At the tail of a small quadcopter two loose items need a home: a power capacitor and the T-shaped control antenna. One part should hold both.

Measure from the floor's top face, midway between the rear posts. The posts are 3.5 mm across at x = ±7, and are screwed on after the capacitor is in and soldered. The floor ends 2.8 mm behind the datum. The capacitor is 8 mm across in a 0.4 mm sleeve and 9 mm long; it lies fore and aft on the centreline, from 4 mm ahead of the datum to 5 mm behind it, with its axis 6.5 mm up and goes in from above. Battery leads cross 10.4 mm up. The antenna's body is 2.6 mm across and 16 mm long and lies crosswise, 7.8 mm behind and 2 mm below the datum. Its 1.1 mm lead runs forward on the centreline, between the floor and the capacitor. The ground is 4.3 mm below. Knocks reach 100 g, about 0.8 N on the capacitor. The antenna must be replaceable. 1,000 a year.

The capacitor should snap in from above, which calls for a soft material, so this is moulded TPU.

Two jaws, 4 mm long, hold it in a seat 0.3 mm under its sleeved size. Their lips leave an opening of 7.7 mm for an 8.8 mm body, so each gives way by about 0.55 mm. The jaws' feet stand 4.4 mm apart and let the antenna's lead through. The posts come later and stand directly behind the jaws, which stops them from spreading in a crash.

Two ears, 2.2 mm thick, lie on the floor and grip the posts with bores 0.15 mm under size. Behind the floor's edge they join a cradle 14 mm wide that reaches 3.7 mm down. The antenna lies in a notch in its lower rear edge, held by two cable ties that can be cut to replace it. The ears leave room for the ties, which take up the last 0.6 mm to the ground. Jaws and cradle have 1° of draft. The mould parts under the ears. The steel outside the jaws keeps them from spreading, so the core between them moves out with the part at ejection; the lips then strip off it by stretching 0.4 mm a side.

The model, in OpenSCAD:

```openscad
/* Dipole holder. Its ears grip the rear posts, the capacitor snaps between its jaws, and the dipole is tied under its cradle. z = 0 is the ground and y points aft; the datum on the floor's top face, midway between the rear posts, is at (0, 28.5, 4.3). */

$fn = 96;

FOOT_H = 1.8;
FLOOR_T = 2.5;
DECK_Z = FOOT_H + FLOOR_T;
REAR_POST = [7, 28.5];
POST_D = 3.5;
DRAFT = 1;
CAPACITOR_D = 8;
CAPACITOR_Z = 10.8;
SLEEVE_T = 0.4;
EAR_D = 5.7;
GRIP = 0.15;
JAW_GRIP = 0.3;
// length; foot from the middle; lip and top above the capacitor's axis
JAW_L = 4;
JAW_IN = 2.2;
JAW_LIP = 1.8;
JAW_TOP = 2.7;
DIPOLE_Y = 36.3;
DIPOLE_Z = 2.3;
TEE_D = 2.6;
CRADLE_W = 14;
CRADLE_T = 2.2;
CRADLE_Y = 33;
CRADLE_H = 3.7;
TIE_W = 2;
TIE_X = 4;
eps = 0.01;

x = REAR_POST[0];
y = REAR_POST[1];
edge = x + EAR_D / 2;
back = x - POST_D / 2;
seat = (CAPACITOR_D - JAW_GRIP) / 2 + SLEEVE_T;
lip = sqrt(pow(seat, 2) - pow(JAW_LIP, 2));
ear = [
    [x - EAR_D / 2, y - EAR_D / 2, 2.5],
    [edge, y - EAR_D / 2, 2.5],
    [edge, y + EAR_D / 2, 2],
    [CRADLE_W / 2, DIPOLE_Y, 0.6],
    [TIE_X + TIE_W / 2, DIPOLE_Y, 0],
    [TIE_X + TIE_W / 2, y + 3.4, 0],
    [x - EAR_D / 2, y + 2.6, 0]
];

function xy(c) = [c[0], c[1]];
function unit(v) = v / norm(v);

// The arc of radius r at the convex corner b, between its neighbours a and c, counterclockwise.
function corner_arc(a, b, c, r) =
    let (
        u = unit(a - b),
        v = unit(c - b),
        angle = acos(u * v),
        centre = b + unit(u + v) * r / sin(angle / 2),
        start = atan2(-u[1], -u[0]) - 90,
        turn = 180 - angle,
        steps = ceil($fn * turn / 360)
    )
    [for (i = [0:steps]) centre + r * [cos(start + turn * i / steps), sin(start + turn * i / steps)]];

// A polygon through [x, y, radius], rounded at each corner that has a radius.
module outline(corners) {
    n = len(corners);
    polygon([
        for (i = [0:n - 1])
            let (a = xy(corners[(i + n - 1) % n]), b = xy(corners[i]), c = xy(corners[(i + 1) % n]), r = corners[i][2])
            each (r > 0 ? corner_arc(a, b, c, r) : [b])
    ]);
}

module both_sides() {
    for (side = [0, 1])
        mirror([side, 0, 0])
            children();
}

// A centred rectangle drawn up by height; each side leans in by angle.
module tapered(size, height, angle) {
    inset = 2 * height * tan(angle);
    linear_extrude(height = height, scale = [(size[0] - inset) / size[0], (size[1] - inset) / size[1]])
        square(size, center = true);
}

module ears() {
    both_sides()
        translate([0, 0, DECK_Z])
            linear_extrude(height = CRADLE_T)
                difference() {
                    outline(ear);
                    translate([x, y])
                        circle(d = POST_D - GRIP);
                }
}

module jaws() {
    both_sides()
        translate([(JAW_IN + back) / 2, y, DECK_Z])
            tapered([back - JAW_IN, JAW_L], CAPACITOR_Z + JAW_TOP - DECK_Z, DRAFT);
}

// the capacitor's seat and its lead-in
module capacitor_seat() {
    translate([0, y, CAPACITOR_Z])
        rotate([90, 0, 0])
            linear_extrude(height = 2 * JAW_L, center = true) {
                circle(r = seat);
                polygon([[lip, JAW_LIP], [lip + 0.5, JAW_TOP + 0.1], [-lip - 0.5, JAW_TOP + 0.1], [-lip, JAW_LIP]]);
            }
}

module cradle() {
    translate([0, (CRADLE_Y + DIPOLE_Y) / 2, DECK_Z])
        mirror([0, 0, 1])
            tapered([CRADLE_W, DIPOLE_Y - CRADLE_Y], CRADLE_H, DRAFT);
}

// the dipole's seat, open downward
module dipole_seat() {
    translate([0, DIPOLE_Y, DIPOLE_Z])
        rotate([90, 0, 90])
            linear_extrude(height = CRADLE_W + 2 * eps, center = true) {
                circle(d = TEE_D);
                translate([-TEE_D / 2, -CRADLE_H])
                    square([TEE_D, CRADLE_H]);
            }
}

difference() {
    union() {
        ears();
        jaws();
        cradle();
    }
    capacitor_seat();
    dipole_seat();
}
```
